- Lower half of a drone's battery box; the drone also stands on it. Make 150 a year.
- Datum: ground under the craft's centre; y aft, z up.
- Cells: four, two end to end in each row, up to 18.6 x 65.2 mm. Rows at x = ±9.4, z = 12.6, middle at y = 6. Copper strips lie on their ends. The cells are bedded in silicone, in case and lid.
- Lid: meets the rim at z = 22.1; screws from below at (±5, -72), (±9, 80).
- Protection board: 30 x 1 x 16 mm, upright across y = 74.5.
- Lead: two 2.3 mm cores, 5 mm apart, leave aft at z = 8.5 and must resist a tug. The lid closes over them.
- Feet: 8 mm discs, 2.2 thick, at (±14.5, -52), (±14.5, 64).
- A camera frame stands ahead of y = -80.
- A 30 g landing puts 162 N through the feet.
- A failing cell's gas must escape.

The case has to seat cells of varying size and carry the landing load to the feet. The cells lie on the floor, in four cradles, each 2 mm thick and hollowed to 18.7 mm to clear the largest cell. End stops 132.6 mm apart leave room for two longest cells and their strips. The silicone takes up the play.

PA12 powder printing gives a light insulating tub with 1.2 mm walls, 41 mm wide and 164.5 mm long. Cradles, slotted board posts and screw bosses come with it.

The screws sink into the bosses from below. At the rear, a notch lets the soldered lead be laid in from above. Just inside it stand three grooved ribs, the lower half of a grip that squeezes each core when the lid closes. Six slots in the floor, 1.5 x 20 mm, let gas out downward.

CAD program (CadQuery, mm):

```python
"""Battery case."""

import math
import cadquery as cq

GAP = 0.3  # between printed pieces
M2_CLEAR = 2.4
M2_HEAD_ROOM = 4.6
UP = (True, True, False)
PACK_Y = 6  # the cells are set aft, to balance the cameras and lamps
FOOT_H = 2.2
PACK = [(10, -77.5), (20.5, -66), (20.5, PACK_Y + 66), (9, PACK_Y + 81)]  # half its outline; its nose ends 2.5 short of the camera frame
PACK_WALL = 1.2
CELL_D = 18.4
CELL_X = 9.4
CELL_Z = FOOT_H + PACK_WALL + CELL_D / 2
CELL_BAY, CELL_STOP = 18.7, 66.3  # for cells up to 18.6 by 65.2
LID_Z = FOOT_H + PACK_WALL + CELL_BAY
CRADLES, CRADLE_T, CRADLE_H = (-55, -12, 12, 55), 2, 5.6
PACK_VENTS, PACK_VENT = (-42, 0, 42), (1.5, 20)  # pairs of slots in the floor let out the gas of a failing cell
PACK_SCREWS, PACK_BOSS_Z = [(s * x, y) for x, y in ((5, PACK[0][1] + 5.5), (9, PACK[-1][1] - 7)) for s in (1, -1)], 14
GUARD_BOARD, GUARD_BOARD_Y = (30, 1, 16), PACK_Y + 68.5  # the cells' protection board
XT30_PITCH = 5
LEAD_D = 2.3
LEAD_Z = 8.5
GRIP_W, GRIP_SQUEEZE, GRIP_SPINE, GRIP_RIBS = 10, 0.5, 1.6, (2.2, 4.4, 6.6)


def both_sides(half):
    """A closed outline, symmetric about its first coordinate's zero, from one half of it."""
    return [*half, *[(-a, b) for a, b in reversed(half) if a]]


def pack_block(z, height, inset=0):
    """The pack's rounded outline, extruded from that height up."""
    plan = cq.Workplane("XY", origin=(0, 0, z)).polyline(both_sides(PACK)).close()
    if inset:
        plan = plan.offset2D(-inset)
    return plan.extrude(height).edges("|Z").fillet(3 - inset)


def cradles(width, z):
    """Ribs across the pack from that height up, hollowed to the cells."""
    cells = (
        cq.Workplane("XZ", origin=(0, PACK_Y, CELL_Z))
        .pushPoints([(CELL_X, 0), (-CELL_X, 0)])
        .circle(CELL_BAY / 2)
        .extrude(70, both=True)
    )
    return (
        cq.Workplane("XY", origin=(0, 0, z))
        .pushPoints([(0, PACK_Y + y) for y in CRADLES])
        .box(width, CRADLE_T, CRADLE_H, centered=UP)
        .cut(cells)
    )


LEAD_GRIP = (0, PACK[-1][1] - PACK_WALL / 2, LEAD_Z)


def grip_jaw(height):
    """One jaw of the lead's grip, from the lead's axis up to that height, or down to it: three grooved ribs on a spine."""
    way = math.copysign(1, height)
    start = way * GAP / 2
    spine = (
        cq.Workplane("XY", origin=(0, -GRIP_RIBS[-1] / 2, start))
        .rect(GRIP_SPINE, GRIP_RIBS[-1])
        .extrude(height - start)
    )
    leads = (
        cq.Workplane("XZ", origin=(0, 0, -way * GRIP_SQUEEZE / 2))
        .rarray(XT30_PITCH, 1, 2, 1)
        .circle(LEAD_D / 2)
        .extrude(1.5 * GRIP_RIBS[-1], both=True)
    )
    return (
        cq.Workplane("XY", origin=(0, 0, start))
        .pushPoints([(0, -y) for y in GRIP_RIBS])
        .rect(GRIP_W, PACK_WALL)
        .extrude(height - start)
        .union(spine)
        .cut(leads)
        .translate(LEAD_GRIP)
    )


floor = FOOT_H + PACK_WALL
ribs, jaw = cradles(2 * PACK[1][0] - PACK_WALL, FOOT_H + PACK_WALL / 2), grip_jaw(floor - LEAD_Z)
on_floor = cq.Workplane("XY", origin=(0, 0, floor))
under_floor = cq.Workplane("XY", origin=(0, 0, FOOT_H))

case = (
    pack_block(FOOT_H, LID_Z - FOOT_H)
    .faces("<Z")
    .edges()
    .chamfer(0.8)
    .cut(pack_block(floor, LID_Z, PACK_WALL))
    .union(ribs)
    .union(jaw)
)

# end stops for the cells
case = case.union(
    on_floor.pushPoints([(0, PACK_Y + s * (CELL_STOP + 0.5)) for s in (1, -1)]).box(30, 1, 4, centered=UP)
)

# posts, slotted for the protection board
case = case.union(
    on_floor.pushPoints([(s * (GUARD_BOARD[0] / 2 + 0.2), GUARD_BOARD_Y) for s in (1, -1)]).box(3, 4, 5, centered=UP)
).cut(
    on_floor.pushPoints([(0, GUARD_BOARD_Y)]).box(GUARD_BOARD[0] + 2 * GAP, GUARD_BOARD[1] + 0.5, 6, centered=UP)
)

# screw bosses
screws = under_floor.pushPoints(PACK_SCREWS)
case = (
    case.union(screws.circle(3.5).extrude(PACK_BOSS_Z - FOOT_H))
    .cut(screws.circle(M2_HEAD_ROOM / 2 + 0.1).extrude(PACK_BOSS_Z - FOOT_H - 2))
    .cut(screws.circle(M2_CLEAR / 2 + 0.1).extrude(PACK_BOSS_Z))
)

# vents
case = case.cut(
    under_floor.pushPoints([(x, PACK_Y + y) for y in PACK_VENTS for x in (-2, 2)])
    .slot2D(PACK_VENT[1], PACK_VENT[0], 90)
    .extrude(PACK_WALL)
)

# the lead is laid into this notch, which a tongue of the lid closes
case = case.cut(
    cq.Workplane("XY", origin=LEAD_GRIP).box(GRIP_W + 2 * GAP, 2 * PACK_WALL, LID_Z, centered=UP)
).cut(
    cq.Workplane("XZ", origin=LEAD_GRIP)
    .rarray(XT30_PITCH, 1, 2, 1)
    .circle(LEAD_D / 2 + 0.1)
    .extrude(PACK_WALL, both=True)
)

result = case
```
